We need the piece that closes the top of a motorcycle shock's damper tube and carries its upper mount. Heights are from the tube's upper end face.

- **Tube:** bore 45, M50×1.5 outside. The thread stops 4.5 mm below the end, leaving a 48 mm nose for a 48×1.5 O-ring. The nose has a 0.5 mm chamfer outside at its end.
- **Mount:** bolt axis at 30 mm, across the tube. A lined bush, 20 inside, 23 outside and 15 long, is pressed in; a 21×3 O-ring sits 9 mm each side of its middle in a 26.6 mm seat. The bracket is 35 mm wide.
- **Gas valve:** M10×1, axis at 7 mm, square to the bolt. Its head seats 27 mm from the tube's axis over an 8.5×1.5 O-ring; its 15.8 mm shank must end within 0.3 mm of the port's floor, which keeps a rubber plug in the shank.

Loads are 12 kN toward the tube and gas up to 40 bar. Keep within 20 mm above the bolt. Road spray and salt; 10,000 a year.

One piece has to join a thread, a mount eye and a side port, and at this volume a forging pays for its dies. I use 6061 aluminium, heat treated to T6, machined and anodised. The dies part at a 56 mm rib round the waist; the body drafts 3 degrees from there and the lug 2 degrees.

The 12 kN passes from the bush, at 12,000 / (20 × 15) = 40 MPa, through the lug to the tube's end face. That face bears on about 144 mm², or 83 MPa. The thread holds the cap down against the gas, so 8 mm of it is enough.

The lug has a 16 mm radius, which leaves 4.5 mm round the bush and 2.7 mm round the seal seats, less where the lug's edges are rounded. The O-ring groove is 50.4 mm across, squeezing the 1.5 mm cord by a fifth. The port is 16 mm deep, 0.2 mm more than the valve's shank, and a 3 mm hole leads on to a central well open to the gas.

The part in FreeCAD (millimetres):

```python
"""Top cap. Heights are from its mouth, 14.5 mm below the tube's upper end face."""

import math
import FreeCAD as App
import Part
from FreeCAD import Vector

BREAK = 0.3
PLAY = 0.1  # on the diameter of a spigot
FORGE_DRAFT = 3
EYE_W, SEAL_SEAT_D = 20, 26.6
EYE_BORE = 23
BUSH_L = 15
BODY_THREAD = 50
NOSE_D = 48
SKIRT_D, SKIRT_H, RIB_D, RIB_AT, RIB_H = 54, 7, 56, 8, 1
CAP_D, SHOULDER, CROWN, SHOULDER_R = 55, 19, 24.5, 2.5
LUG_R, LUG_AT, LUG_ROUND, LUG_DRAFT = 16, 44.5, 1.5, 2
BOSS_R, BOSS_FACE, PORT_AT = 9.5, 27, 21.5
CAP_THREAD_L, CAP_RELIEF_L, CAP_GROOVE_D, CAP_GROOVE_AT, CAP_DEPTH = 8, 2.5, 50.4, 11.3, 14.5
PORT_D = 10
PORT_DEPTH = 16
PORT_SEAL_D = 10.9
PORT_SEAL_DEPTH = 2.2
GAS_WAY_D, GAS_WELL_D, GAS_WELL_TOP = 3, 10, 24
THIN_GROOVE_W = 2


def tan(degrees):
    return math.tan(math.radians(degrees))


def section(*corners):
    """A half section revolved about z, from its corners (diameter, height)."""
    points = [Vector(d / 2, 0, z) for d, z in corners]
    face = Part.Face(Part.makePolygon(points + points[:1]))
    return face.revolve(Vector(0, 0, 0), Vector(0, 0, 1), 360)


def barrel(d, z0, z1):
    return Part.makeCylinder(d / 2, z1 - z0, Vector(0, 0, z0))


def edges_in(shape, box):
    """The edges whose centres lie in a box."""
    return [e for e in shape.Edges if box.isInside(e.CenterOfMass)]


def cap_forging(boss_face):
    """The cap above its parting line, as it leaves the die."""
    top_r = CAP_D / 2 - (SHOULDER - RIB_AT - RIB_H) * tan(FORGE_DRAFT)
    rise = CROWN - SHOULDER
    crown_r = (top_r**2 + rise**2) / (2 * rise)
    half_angle = math.asin(top_r / crown_r) / 2
    sides = Part.makePolygon([
        Vector(0, 0, CROWN),
        Vector(0, 0, RIB_AT),
        Vector(RIB_D / 2, 0, RIB_AT),
        Vector(CAP_D / 2, 0, RIB_AT + RIB_H),
        Vector(top_r, 0, SHOULDER),
    ])
    crown = Part.Arc(
        Vector(top_r, 0, SHOULDER),
        Vector(crown_r * math.sin(half_angle), 0, CROWN - crown_r * (1 - math.cos(half_angle))),
        Vector(0, 0, CROWN),
    ).toShape()
    dome = Part.Face(Part.Wire(sides.Edges + [crown])).revolve(Vector(0, 0, 0), Vector(0, 0, 1), 360)
    shoulder = [e for e in dome.Edges if all(abs(v.Z - SHOULDER) < 1e-5 for v in e.Vertexes)]
    dome = dome.makeFillet(SHOULDER_R, shoulder)

    foot = EYE_W / 2 + (LUG_AT - RIB_AT) * tan(LUG_DRAFT)
    height = LUG_AT + LUG_R
    head = foot - height * tan(LUG_DRAFT)
    cheeks = Part.Face(Part.makePolygon([
        Vector(-CAP_D, -foot, RIB_AT),
        Vector(-CAP_D, foot, RIB_AT),
        Vector(-CAP_D, head, RIB_AT + height),
        Vector(-CAP_D, -head, RIB_AT + height),
        Vector(-CAP_D, -foot, RIB_AT),
    ])).extrude(Vector(2 * CAP_D, 0, 0))
    lug = (
        arch(Vector(1, 0, 0), LUG_R, LUG_AT, SHOULDER - 2)
        .translated(Vector(0, -EYE_W, 0))
        .extrude(Vector(0, 2 * EYE_W, 0))
        .common(cheeks)
    )
    rims = [e for e in lug.Edges if e.CenterOfMass.z > SHOULDER and abs(e.CenterOfMass.y) > 1]
    lug = lug.makeFillet(LUG_ROUND, rims)

    # the foot of the lug on the crown
    lug_foot = App.BoundBox(
        -LUG_R - 2, -EYE_W / 2 - 2, SHOULDER, LUG_R + 2, EYE_W / 2 + 2, CROWN
    )
    cap = dome.fuse(lug).removeSplitter()
    cap = cap.makeFillet(LUG_ROUND, edges_in(cap, lug_foot))

    # the root of the boss on the skirt, crown and lug
    boss_root = App.BoundBox(
        EYE_W / 2, -BOSS_R - 1, RIB_AT + RIB_H, BOSS_FACE, BOSS_R + 1, PORT_AT + BOSS_R
    )
    boss = arch(Vector(0, 1, 0), BOSS_R, PORT_AT, RIB_AT).extrude(Vector(boss_face, 0, 0))
    cap = cap.fuse(boss).removeSplitter()
    return cap.makeFillet(LUG_ROUND, edges_in(cap, boss_root))


def arch(across, radius, centre, foot):
    """A round-topped outline whose sides spread downward with the lug's draft."""
    x, y = radius * math.cos(math.radians(LUG_DRAFT)), centre + radius * math.sin(math.radians(LUG_DRAFT))
    half = x + (y - foot) * tan(LUG_DRAFT)

    def at(u, z):
        return Vector(across.x * u, across.y * u, z)

    sides = Part.makePolygon([at(-x, y), at(-half, foot), at(half, foot), at(x, y)])
    top = Part.Arc(at(x, y), at(0, centre + radius), at(-x, y)).toShape()
    return Part.Face(Part.Wire(sides.Edges + [top]))


def eye_bore(height):
    """The seats of an eye's bush and of its two seals, along y."""
    mouth, flare = EYE_W / 2 - BREAK, 4 * BREAK
    half = [(0, mouth + flare), (SEAL_SEAT_D + 2 * flare, mouth + flare), (SEAL_SEAT_D, mouth), (SEAL_SEAT_D, BUSH_L / 2),
            (EYE_BORE + 2 * BREAK, BUSH_L / 2), (EYE_BORE, BUSH_L / 2 - BREAK)]
    seat = section(*half, *[(d, -z) for d, z in reversed(half)])
    return seat.rotated(Vector(0, 0, 0), Vector(1, 0, 0), 90).translated(Vector(0, 0, height))


def port_bore(d, depth):
    """A bore into the boss from its face."""
    return Part.makeCylinder(d / 2, depth, Vector(BOSS_FACE, 0, PORT_AT), Vector(-1, 0, 0))


skirt = section((0, 0), (SKIRT_D - 4 * BREAK, 0), (SKIRT_D, 2 * BREAK), (SKIRT_D, SKIRT_H), (RIB_D, RIB_AT), (0, RIB_AT))
beyond_face = Part.makeBox(CAP_D, 4 * CAP_D, 4 * CAP_D, Vector(BOSS_FACE, -2 * CAP_D, -2 * CAP_D))

cap = (
    cap_forging(RIB_D / 2)
    .fuse(skirt)
    .removeSplitter()
    .cut(beyond_face)
    .cut(barrel(BODY_THREAD, 0, CAP_THREAD_L))
    .cut(barrel(CAP_GROOVE_D, CAP_THREAD_L, CAP_THREAD_L + CAP_RELIEF_L))
    .cut(barrel(NOSE_D + PLAY, 0, CAP_DEPTH))
    .cut(barrel(CAP_GROOVE_D, CAP_GROOVE_AT, CAP_GROOVE_AT + THIN_GROOVE_W))
    .cut(barrel(GAS_WELL_D, 0, GAS_WELL_TOP))
    .cut(eye_bore(LUG_AT))
)

port_mouth = Part.makeCone(
    PORT_SEAL_D / 2 + BREAK, PORT_SEAL_D / 2, BREAK, Vector(BOSS_FACE, 0, PORT_AT), Vector(-1, 0, 0)
)
result = (
    cap.cut(port_bore(PORT_D, PORT_DEPTH))
    .cut(port_bore(PORT_SEAL_D, PORT_SEAL_DEPTH))
    .cut(port_mouth)
    .cut(port_bore(GAS_WAY_D, BOSS_FACE))
    .removeSplitter()
)
Part.show(result)
```
